- Closes the rear of a 60 mm servo motor, holds the rear bearing and carries the angle encoder. Datum: its joint face with the stator body; z rearward, y up, in mm.
- Stator body: 60 square with 10.2 corner flutes, and a seat of 37 bore, 5 deep. The rotor runs 0.35 from the stator.
- Four M3 body screws at (-16.4, 26) and every 90°. Their heads, 5.5 x 3, stay below the gasket.
- Bearing: 32 x 10, from -2 to 8, pushed in from the front. It carries 146 N sideways and 172 N rearward. A 1.2 retaining ring secures it in front.
- Cover gasket: at 5.3. Four M3 cover screws at (16, 26) and every 90°.
- Encoder: seat at 9.5, centred in a 27.5 hole; three M2 screws on radius 20, at 0°, 120° and 240°.
- The body runs at about 70 °C, in dust and splashes.
- Build 50,000 a year, as light as practical.

The shape has pockets, bosses and ribs on both faces, and 50,000 a year pay for a die, so I cast it in A380. Bearing seat and spigot are then turned in one chucking, because any offset between them would come off the 0.35 mm rotor gap.

The spigot is 36.98 mm across and 4.8 long. The bearing's bore continues through it, so the bearing can stand 2 mm ahead of the joint face. A shoulder 1.5 mm thick takes the 172 N rearward, and a groove of 33.7 x 1.3 holds the retaining ring. The bore is 32.02 mm: warm aluminium loosens on a steel ring, so the 0.02 is filled with retaining compound.

The plate is 5.3 mm thick. Pockets 3.2 deep sink the screw heads 0.2 below the gasket and leave 2.1 mm under them. On the front a ring 2.5 deep is cored out, which saves weight and evens the walls. Three 5 mm ribs cross it and back the encoder's screw bosses.

The model, in CadQuery:

```python
"""Rear bracket."""

import cadquery as cq
import math

SIDE = 60
FLUTE_DEPTH = 10.2
FLUTE_R = 5
REAR_Z = 51.5
GASKET_Z = 56.8
REAR_T = GASKET_Z - REAR_Z
CAST_DRAFT = 1.5
CORE_DRAFT = 3
EDGE = 0.3
BODY_SCREW, COVER_SCREW = (-16.4, 26), (16, 26)
M3_CLEAR = 3.4
POCKET_DEPTH = 3.2
POCKET_ROOM = 3.1
REAR_BEARING = (12, 32, 10)
REAR_SEAT_D = REAR_BEARING[1] + 0.02
LEAD_IN = 0.5
REAR_BEARING_Z = 49.5
SPIGOT_PLAY = 0.02
REAR_BOSS_D = 37
REAR_BOSS_L = 4.8
REAR_HOLE = 27.5
GROOVE_D = 33.7
GROOVE_W = 1.3
REAR_CORING = (20, 25.5, 2.5)
HUB_Z = REAR_BEARING_Z + REAR_BEARING[2]
HOLDER_Z = 61
POST_R = 20
POST_ANGLES = (0, 120, 240)
POST_THREAD_L = 5.4
RIB_W = 5


def polar(r, angle):
    """The point at a radius, turned from the y axis."""
    return -r * math.sin(math.radians(angle)), r * math.cos(math.radians(angle))


def pinwheel(spot):
    x, y = spot
    return [(x, y), (-y, x), (-x, -y), (y, -x)]


def holes(d, z0, z1, spots):
    return cq.Workplane("XY", origin=(0, 0, z0)).pushPoints(spots).circle(d / 2).extrude(z1 - z0)


def fluted(side):
    """The body's section: a square whose corners are fluted for the mounting screws."""
    return (
        cq.Sketch()
        .rect(side, side)
        .push([(x, y) for x in (-side / 2, side / 2) for y in (-side / 2, side / 2)])
        .rect(2 * FLUTE_DEPTH, 2 * FLUTE_DEPTH, mode="s")
        .reset()
        .vertices("not (>X or <X or >Y or <Y)")
        .fillet(FLUTE_R)
        .reset()
        .vertices(">X or <X or >Y or <Y")
        .fillet(1)
        .reset()
    )


def notches(spot, room, radius):
    """Four notches round the heads of a pinwheel of screws, open to the flat and to the flute."""
    size, (x, y) = 22, spot
    shift = size / 2 - room
    return (
        cq.Sketch()
        .push(pinwheel((x + shift * x / abs(x), y + shift)))
        .rect(size, size)
        .reset()
        .vertices()
        .fillet(radius)
        .reset()
    )


boss, seat, top = (REAR_BOSS_D - SPIGOT_PLAY) / 2, REAR_BEARING_Z - REAR_Z, HOLDER_Z - REAR_Z
posts = [polar(POST_R, a) for a in POST_ANGLES]
inner, outer, depth = REAR_CORING

bracket = cq.Workplane("XY").placeSketch(fluted(SIDE)).extrude(REAR_T, taper=CAST_DRAFT)
pockets = (
    cq.Workplane("XY", origin=(0, 0, REAR_T))
    .placeSketch(notches(BODY_SCREW, POCKET_ROOM, POCKET_ROOM))
    .extrude(-POCKET_DEPTH, taper=CORE_DRAFT)
)
bracket = bracket.cut(pockets)

# three ribs carry the encoder's screws
a_in, a_out = [math.degrees(math.asin(RIB_W / 2 / r)) for r in (inner, outer)]
sector = (
    cq.Sketch()
    .arc(polar(inner, a_in), polar(inner, 60), polar(inner, 120 - a_in))
    .segment(polar(inner, 120 - a_in), polar(outer, 120 - a_out))
    .arc(polar(outer, 120 - a_out), polar(outer, 60), polar(outer, a_out))
    .segment(polar(outer, a_out), polar(inner, a_in))
    .assemble()
    .reset()
    .vertices()
    .fillet(2)
    .reset()
)
coring = (
    cq.Workplane("XY")
    .placeSketch(sector)
    .extrude(depth, taper=2 * CORE_DRAFT)
    .faces(">Z")
    .edges()
    .fillet(0.8)
)
for angle in POST_ANGLES:
    bracket = bracket.cut(coring.rotate((0, 0, 0), (0, 0, 1), angle))

spigot = cq.Workplane("XY").circle(boss).extrude(-REAR_BOSS_L).faces("<Z").edges().chamfer(EDGE)
bracket = bracket.union(spigot)

# the encoder's seat
mount = (
    cq.Workplane("XY", origin=(0, 0, REAR_T))
    .circle(REAR_BOSS_D / 2 + EDGE)
    .extrude(top - REAR_T, taper=CORE_DRAFT)
)
for post in posts:
    mount = mount.union(
        cq.Workplane("XY", origin=(0, 0, REAR_T))
        .center(*post)
        .circle(2.6)
        .extrude(top - REAR_T, taper=CORE_DRAFT)
    )
bracket = bracket.union(mount)

# bearing seat with its lead-in and groove, and the hole behind it
bore = (
    cq.Workplane("XZ")
    .polyline(
        [
            (0, -REAR_BOSS_L),
            (REAR_SEAT_D / 2 + LEAD_IN, -REAR_BOSS_L),
            (REAR_SEAT_D / 2, LEAD_IN - REAR_BOSS_L),
            (REAR_SEAT_D / 2, seat - GROOVE_W),
            (GROOVE_D / 2, seat - GROOVE_W),
            (GROOVE_D / 2, seat),
            (REAR_SEAT_D / 2, seat),
            (REAR_SEAT_D / 2, HUB_Z - REAR_Z),
            (REAR_HOLE / 2, HUB_Z - REAR_Z),
            (REAR_HOLE / 2, top),
            (0, top),
        ]
    )
    .close()
    .revolve(360, (0, 0, 0), (0, 1, 0))
)

result = (
    bracket.cut(bore)
    .cut(holes(M3_CLEAR, 0, REAR_T, pinwheel(BODY_SCREW)))
    .cut(holes(3, 0, REAR_T, pinwheel(COVER_SCREW)))
    .cut(holes(2, top - POST_THREAD_L, top, posts))
)
```
